The shaft of a pedal switch carries the pedal's torque to a stop and turns the cams behind it. Positions are from the housing's front face.

In front:
- a 3 mm bracket, then a lever with an 8 mm square hole and a hub 15 mm thick;
- an M4 x 12 screw with 1.7 mm of washers, which keeps the lever on.

Behind, all with square bores 8.15 mm wide:
- a bush from 0 to 5.15 mm and stop plates from there to 10.15;
- a return wheel from 11.10 and cams to 77.85. A fixed ring follows at 78.15 and must not be touched.

Bush and wheel are held by the housing; the shaft must be held endwise between stop plates and wheel.

Loads are 3 N m from lever to stop plates, and 0.9 N m further back. The cabinet is dry. 60,000 a year.

Everything on this shaft has a square bore, so it starts as 8 mm square bar and needs no milling. Free-cutting steel is enough: 3 N m gives 3,000 / (0.208 × 8³) = 28 MPa. The bar is sawn, then faced, drilled, tapped and grooved, and zinc plated against rust.

It stands 19.5 mm out, 1.5 more than bracket and lever hub together. Inside it ends at 77 mm, within the last cam and clear of the ring.

A groove from 10.15 to 11.10 mm, turned to 7 mm diameter, takes a standard 0.9 mm retaining clip. Pulled forward, the clip bears on the stop plates; pushed back, on the wheel. The groove lies behind the stop, so only 0.9 N m passes it, about 13 MPa.

The M4 thread is 12 mm deep in a 15 mm hole, so the tap has room to run out and the screw can't bottom.

CAD program (FreeCAD, mm):

```python
"""Shaft."""

import FreeCAD as App
import Part
from FreeCAD import Vector

FACE_WALL = 3
PLAY = 0.15  # a side, between mouldings
SQUARE, SQUARE_R, SHAFT_OUT = 8, 0.5, 19.5
SHAFT_IN = 77
TAP_DEPTH = 12
DRILL_DEPTH = 15
FLANGE = 2
CLIP_D = 7
CLIP_GROOVE = 0.95
ARM = 2.5
STOP_PLATES = 2
THREAD, THREAD_PITCH = 4, 0.7
ARM_AT = FACE_WALL + PLAY + FLANGE  # stations behind the front face
CLIP_AT = ARM_AT + STOP_PLATES * ARM

groove_base = Vector(0, 0, -CLIP_AT - CLIP_GROOVE)
clip_groove = Part.makeCylinder(SQUARE, CLIP_GROOVE, groove_base).cut(
    Part.makeCylinder(CLIP_D / 2, CLIP_GROOVE, groove_base)
)

# 8 mm square drive of the pedal lever
shaft = Part.makeBox(
    SQUARE, SQUARE, SHAFT_IN + SHAFT_OUT, Vector(-SQUARE / 2, -SQUARE / 2, -SHAFT_IN)
)
long_edges = [e for e in shaft.Edges if e.BoundBox.ZLength > SQUARE]
shaft = shaft.makeFillet(SQUARE_R, long_edges)

tap = Part.makeCylinder(THREAD / 2, TAP_DEPTH, Vector(0, 0, SHAFT_OUT - TAP_DEPTH))
drill = Part.makeCylinder(
    (THREAD - THREAD_PITCH) / 2, DRILL_DEPTH, Vector(0, 0, SHAFT_OUT - DRILL_DEPTH)
)
shaft = shaft.cut(clip_groove).cut(tap).cut(drill)

result = shaft
Part.show(result)
```
